- Keeps a swinging aluminium lever centred in its fork and stops metal rubbing on metal.
- The fork's slot is 16 mm wide. The lever's hub is 13.6 mm wide, with a round recess in each side, 16.1 mm across and 0.5 deep, in which the washer is fixed.
- An 8 mm hardened shaft passes through and turns with the lever.
- Side load: 160 N, a tenth of the heel-strike load. Motion: swings of up to 51°, unlubricated.
- The lever, with both washers on, is pushed into the slot from below.
- Twelve a year, for dry indoor use.

Dry rubbing at low pressure suits a plain plastic ring. I choose PA6 over acetal because the washer is bonded into its recess, and nylon takes an adhesive. Turning it from rod is the simplest way to make a dozen.

At 1.5 mm thick it stands 1 mm out of the hub. Lever and washers then measure 15.6 mm, which leaves 0.2 mm of play a side: free to swing, but well guided.

The 8.4 mm bore stays clear of the shaft. The outer edge of the rubbing face has a 0.8 mm chamfer, which leads the lever into the fork when it is pushed up. About 50 mm² of flat face bears on the fork's wall, round its 12 mm bearing hole, so the side load gives 160 / 50 = 3.2 MPa.

The model, in build123d:

```python
"""Thrust washer. Its chamfer leads the lever into the fork."""

from build123d import *

THRUST = (16, 8.4, 1.5)
LEAD_IN = 0.4


def lathe(profile):
    """A solid of revolution about Z from (radius, z) corners."""
    with BuildPart() as part:
        with BuildSketch(Plane.XZ):
            Polygon(*profile, align=None)
        revolve(axis=Axis.Z)
    return part.part


def ring(outside, bore, height):
    return lathe([(bore / 2, 0), (outside / 2, 0), (outside / 2, height), (bore / 2, height)])


with BuildPart() as washer:
    add(ring(*THRUST))
    chamfer(washer.faces().sort_by(Axis.Z)[-1].outer_wire().edges(), 2 * LEAD_IN)

result = washer.part
```
